The right headlamp cluster of a tractor sits in a tall window in its curved plastic nose, which is 4 mm thick. Take the window's lower inner corner as datum. The other corners lie, outward, up and back, at 54, 0 and 34 mm; at 22, 472 and 69 mm; and at 119, 443 and 133 mm, with 8 mm corner radii. A tinted panel must fill the window flush with the nose and carry seven lamps on 10 mm shanks. Two are 58 mm across, at 69 outward and 392 up, and at 57 and 292. Five are 20 mm across, in a row from 59 and 203 down to 39 and 35. Together they weigh 115 g. Behind the panel, one of the nose's rubber mounting feet, 36 mm across, is glued over the window's inner edge, with its middle about 23 outward and 348 up. Expect stones, sun and hose washing. Ten a year.

Ten pieces a year can't pay for an injection tool, so the panel is vacuum-formed over a simple mould and routed to its outline. Polycarbonate comes in tinted sheet, forms well and survives stones that would crack acrylic. Left bare it yellows and turns brittle in the sun, so the sheet must have a co-extruded UV-protective layer, which survives forming, and that side faces out.

The panel continues the nose's own curve, and its sheet is 4 mm thick like the nose, so both faces lie flush. The outline follows the window with a gap of 1 mm all round, filled with an elastic adhesive that is safe for polycarbonate. The edge is cut along the forming direction, straight ahead, as the window is, so the panel goes in from the front. Over 470 mm, formed and routed sheet is good to about 0.5 mm, and so is the window. Together they can take up 1 mm, so with a thin glue line of 0.15 mm the panel could jam.

Seven holes of 10.2 mm take the lamp shanks. Each is drilled square to the surface at its own place, so that the lamp's flat back sits evenly on the curve. The lamps are light enough for the sheet to carry them without ribs.

The model, in build123d:

```python
"""Headlamp lens right, mirrored from the left one.

The points below lie in the tractor's frame: X to its left, Y to the rear, Z up, from the ground under the rear axle.
The finished piece keeps that origin, but has X to the left, Y up and Z ahead: the window's lower inner corner is at (-243, 853, 2640).
"""

import math
from collections import namedtuple
from functools import cache
from build123d import *

PROJECTORS, LEDS = [(312, -2555, 1245), (300, -2572, 1145)], [(302 - 5 * k, -2580 - 8 * k, 1056 - 42 * k) for k in range(5)]
WALL = 4
BOND = 0.15  # the nose's window is cut this far outside the trim line
GAP = 1  # between panel and window, for elastic adhesive
PROW = [[(x, y, z) for x, y in line] for z, line in (
    (400, [(0, -2735), (70, -2714), (215, -2662), (298, -2618), (322, -2570), (338, -2430), (331, -2200), (300, -1900), (268, -1580), (275, -1260), (540, -1060), (860, -915)]),
    (580, [(0, -2735), (70, -2716), (215, -2665), (300, -2620), (322, -2570), (339, -2430), (331, -2200), (300, -1900), (268, -1580), (275, -1260), (540, -1070), (860, -925)]),
    (740, [(0, -2735), (70, -2719), (215, -2668), (300, -2620), (324, -2570), (340, -2430), (333, -2200), (302, -1900), (268, -1580), (280, -1270), (540, -1100), (850, -960)]),
    (900, [(0, -2722), (70, -2708), (215, -2655), (305, -2600), (337, -2555), (346, -2430), (346, -2200), (330, -1900), (305, -1600), (325, -1320), (560, -1160), (830, -1030)]),
    (1080, [(0, -2697), (70, -2683), (225, -2625), (325, -2565), (364, -2525), (367, -2420), (380, -2200), (400, -1900), (405, -1620), (440, -1420), (600, -1265), (790, -1140)]),
    (1250, [(0, -2672), (70, -2658), (235, -2600), (343, -2535), (379, -2498), (381, -2410), (397, -2200), (422, -1900), (436, -1640), (500, -1500), (580, -1390), (680, -1270)]),
    (1420, [(0, -2648), (70, -2634), (240, -2575), (353, -2515), (387, -2480), (389, -2400), (403, -2200), (424, -1900), (440, -1660), (460, -1560), (500, -1470), (560, -1380)]))]
Panel = namedtuple("Panel", "net frame trim rim windows lift wall corner", defaults=(None, (), 0, WALL, 0))
AHEAD = Plane.XZ


def flipped(points):
    return [(-x, y, z) for x, y, z in points]


def both(net):
    """A left half with its mirror image."""
    return [flipped(row[:0:-1]) + row for row in net]


def lines(*points):
    return [[a, b] for a, b in zip(points, points[1:] + points[:1])]


FRONT = both(PROW)
HEADLAMP = Panel(FRONT, AHEAD, lines((362, -2507, 1296), (265, -2571, 1325), (243, -2640, 853), (297, -2606, 853)), corner=8)


def blend(points, t):
    """The point at t (0 at the first control point, 1 at the second, and so on) of a uniform cubic B-spline."""
    padded = [[2 * a - b for a, b in zip(points[0], points[1])], *points, [2 * a - b for a, b in zip(points[-1], points[-2])]]
    k = max(0, min(int(t), len(points) - 2))
    s = t - k
    weights = ((1 - s) ** 3, 3 * s**3 - 6 * s * s + 4, -3 * s**3 + 3 * s * s + 3 * s + 1, s**3)
    return [sum(w * p[i] for w, p in zip(weights, padded[k : k + 4])) / 6 for i in range(3)]


def spot(net, u, v):
    return Vector(blend([blend(row, v) if abs(k - min(max(u, 0), len(net) - 1)) < 3 else row[0] for k, row in enumerate(net)], u))


def normal(net, u, v):
    at = spot(net, u, v)
    return (spot(net, u + 1e-4, v) - at).cross(spot(net, u, v + 1e-4) - at).normalized()


def steps(a, b, per_span):
    count = max(round((b - a) * per_span), 6)
    return [a + (b - a) * k / count for k in range(count + 1)]


@cache
def lattice(net):
    """(u, v, point) all over a net, and a little beyond its border."""
    return [(u, v, blend(column, u)) for v in steps(-0.25, len(net[0]) - 0.75, 8) for column in [[blend(row, v) for row in net]] for u in steps(-0.25, len(net) - 0.75, 8)]


def on_skin(net, point, way):
    """Where the line through point along way meets the net, and the normal there on the side of way."""
    point, way = Vector(point), Vector(way).normalized()
    u, v, _ = min(lattice(tuple(map(tuple, net))), key=lambda s, p=tuple(point): math.dist(s[2], p))
    for _ in range(12):
        at = spot(net, u, v)
        du, dv, miss = (spot(net, u + 1e-4, v) - at) * 1e4, (spot(net, u, v + 1e-4) - at) * 1e4, point - at
        area = du.cross(dv).dot(way)
        u, v = u + max(-0.4, min(0.4, miss.cross(dv).dot(way) / area)), v + max(-0.4, min(0.4, du.cross(miss).dot(way) / area))
    return spot(net, u, v), normal(net, u, v) * math.copysign(1, area)


def trim_line(panel, gap=0):
    """The panel's outline as seen along its pull."""
    with BuildSketch(mode=Mode.PRIVATE) as sketch:
        with BuildLine():
            for stroke in panel.trim:
                points = [tuple(panel.frame.to_local_coords(Vector(p)))[:2] for p in stroke]
                closed = math.dist(points[0], points[-1]) < 1e-6
                Line(points) if len(points) == 2 else Spline(points[:-1] if closed else points, periodic=closed)
        make_face()
        if panel.corner:
            fillet(sketch.vertices(), panel.corner)
        if gap:
            offset(amount=gap)
    return sketch.sketch


def skin(panel, depth=0, margin=45):
    """The patch of the net round a panel, in the panel's frame, depth under its outer face."""
    frame, box = panel.frame, trim_line(panel).bounding_box()
    low = min(frame.to_local_coords(Vector(p)).Z for stroke in panel.trim for p in stroke) if panel.rim is None else panel.rim
    axes = [(tuple(a), a.dot(frame.origin)) for a in (frame.x_dir, frame.y_dir, frame.z_dir)]
    local = [(u, v, [a[0] * p[0] + a[1] * p[1] + a[2] * p[2] - o for a, o in axes]) for u, v, p in lattice(tuple(map(tuple, panel.net)))]
    us, vs = zip(*[(u, v) for u, v, (x, y, z) in local if box.min.X - margin < x < box.max.X + margin and box.min.Y - margin < y < box.max.Y + margin and z > low - margin])
    out = math.copysign(1, normal(panel.net, sum(us) / len(us), sum(vs) / len(vs)).dot(frame.z_dir)) * (panel.lift - depth)
    net, points = [[tuple(frame.to_local_coords(Vector(p))) for p in row] for row in panel.net], []
    for v in steps(min(vs), max(vs), 4):
        column, beside = ([blend(row, t) for row in net] for t in (v, v + 1e-4))
        points.append([at + (Vector(blend(column, u + 1e-4)) - at).cross(Vector(blend(beside, u)) - at).normalized() * out for u in steps(min(us), max(us), 4) for at in [Vector(blend(column, u))]])
    return Face.make_surface_from_array_of_points(points, tol=0.02)


def formed(panel, holes=()):
    """A sheet of even wall on the net, trimmed along its pull. Holes: (point, way, diameter) in the tractor's frame."""
    face = skin(panel)
    inward = -math.copysign(panel.wall, face.normal_at(0.5, 0.5).Z)
    sheet, outline, windows = Solid.thicken(face, inward), trim_line(panel, BOND - GAP), [trim_line(w, BOND) for w in panel.windows]
    reach = sheet.bounding_box(optimal=False)
    floor = reach.min.Z - 1 if panel.rim is None else panel.rim
    with BuildPart() as part:
        add(sheet, clean=False)
        extrude(Pos(Z=floor) * (outline - windows if windows else outline), reach.max.Z + 1 - floor, dir=(0, 0, 1), mode=Mode.INTERSECT, clean=False)
        for at, way, d in holes:
            with Locations(panel.frame.location.inverse() * Plane(at, z_dir=way).location):
                Cylinder(d / 2, 40, mode=Mode.SUBTRACT)
    return part.part


LAMP_SEATS = [on_skin(FRONT, p, (0, -1, 0)) for p in PROJECTORS + LEDS]
LAMP_HOLES = [(*seat, 10.2) for seat in LAMP_SEATS]


@cache
def make_headlamp_lens_left():
    return formed(HEADLAMP, LAMP_HOLES)


piece = make_headlamp_lens_left()

with BuildPart() as part:
    mirror(piece, Plane.YZ)

result = part.part
```
